A robot stands in the middle of a round dice tray, and we need the tray's inner bank, which keeps a 48 mm, 105 g die away from its foot. The waist axis and the top of the 21 mm plywood deck are the datum. The foot's front corners reach 140 mm from the axis. A clear guard, bent to 148.9 mm outside radius, is cemented to the bank's inside from 30 mm height upward. The die needs the floor free from 230 mm outward. On each side a chute's 5 mm cheek faces the bank, its face running straight from 226 mm beside the axis at 40 mm in front to 187 mm beside it at 120 mm behind. Cables leave at the back, so keep everything beyond 60 mm behind the axis open. It should disappear against a dark tray. Quantity is 120 a year.

A broad, thick curved block with no real load suits laminated MDF, routed and painted matt black.

The inner radius is 149 mm, which leaves the guard 0.1 mm for cement and clears the foot by 9 mm. The outer radius is 228 mm. There the wall stands 36 mm straight up, well above the middle of a 48 mm die, so a rolling die is turned back and can't climb. From that edge the top slopes up to 56 mm at 170 mm radius and runs level to the inside. The full height gives the guard 26 mm of glued overlap.

The ring ends 50 mm behind the axis and is open from there on. Near its ends both sides are trimmed along the chute cheeks with a 0.3 mm gap, so no slit is left for the die to catch in. Three countersunk screws at 160 mm radius hold it to the deck. A shallow 8 mm hole marks the front centre.

The part in CadQuery (millimetres):

```python
"""Black ring."""

import math
import cadquery as cq


def polar(radius, angle):
    return radius * math.cos(math.radians(angle)), radius * math.sin(math.radians(angle))


DRILL_POINT = 0.3  # a drill's point, in diameters
CLEAR = {3: 3.4, 4: 4.5, 5: 5.5, 6: 6.6, 8: 9, 10: 11}
APRON_IN, APRON_LAND, APRON_OUT, APRON_H, APRON_EDGE, APRON_END = 149, 170, 228, 56, 36, 50
APRON_SCREWS = [polar(160, angle) for angle in (0, 180, 270)]
MARK_D, MARK_DEPTH = 8, 2  # centre mark
STAND_X = 347
STAND_W = 320
STAND_T = 5
STAND_FRONT = 120
BAY = 106
STAND_IN = STAND_W / 2 - STAND_T
CHEEK_FRONT = -40
PANE_GAP = 0.3
CHEEK_LINE = (231, STAND_X - STAND_IN)  # the inner cheek's face away from the ring: x at the toe and at the stand


def chute_room(side):
    """What this ring gives up to the chute on one side; x runs along the inner cheek."""
    toe, stand = CHEEK_LINE
    run, rise = stand - toe, STAND_FRONT - CHEEK_FRONT
    length = math.hypot(run, rise)
    y0 = side * (STAND_T + PANE_GAP)
    y1 = side * (STAND_T / 2 - BAY)
    plane = cq.Plane(origin=(side * toe, CHEEK_FRONT, 0), xDir=(side * run, rise, 0), normal=(0, 0, 1))
    return (
        cq.Workplane(plane)
        .polyline([(-20, y0), (length, y0), (length, y1), (-20, y1)])
        .close()
        .extrude(APRON_H)
    )


ring = (
    cq.Workplane("XZ")
    .polyline([(APRON_IN, 0), (APRON_OUT, 0), (APRON_OUT, APRON_EDGE), (APRON_LAND, APRON_H), (APRON_IN, APRON_H)])
    .close()
    .revolve(360, (0, 0), (0, 1))
)
behind = (
    cq.Workplane("XY", origin=(0, APRON_END, 0))
    .box(2 * APRON_OUT, APRON_OUT, APRON_H, centered=(True, False, False))
)
ring = ring.cut(behind)
for side in (-1, 1):
    ring = ring.cut(chute_room(side))

# deck screws, countersunk
ring = (
    ring.copyWorkplane(cq.Workplane("XY", origin=(0, 0, APRON_H)))
    .pushPoints(APRON_SCREWS)
    .cskHole(CLEAR[5], 10, 90)
)

# centre mark
mark = (
    cq.Workplane("XY", origin=(0, -APRON_OUT, APRON_EDGE / 2))
    .polyline([(0, 0), (MARK_D / 2, 0), (MARK_D / 2, MARK_DEPTH), (0, MARK_DEPTH + DRILL_POINT * MARK_D)])
    .close()
    .revolve(360, (0, 0), (0, 1))
)

result = ring.cut(mark)
```
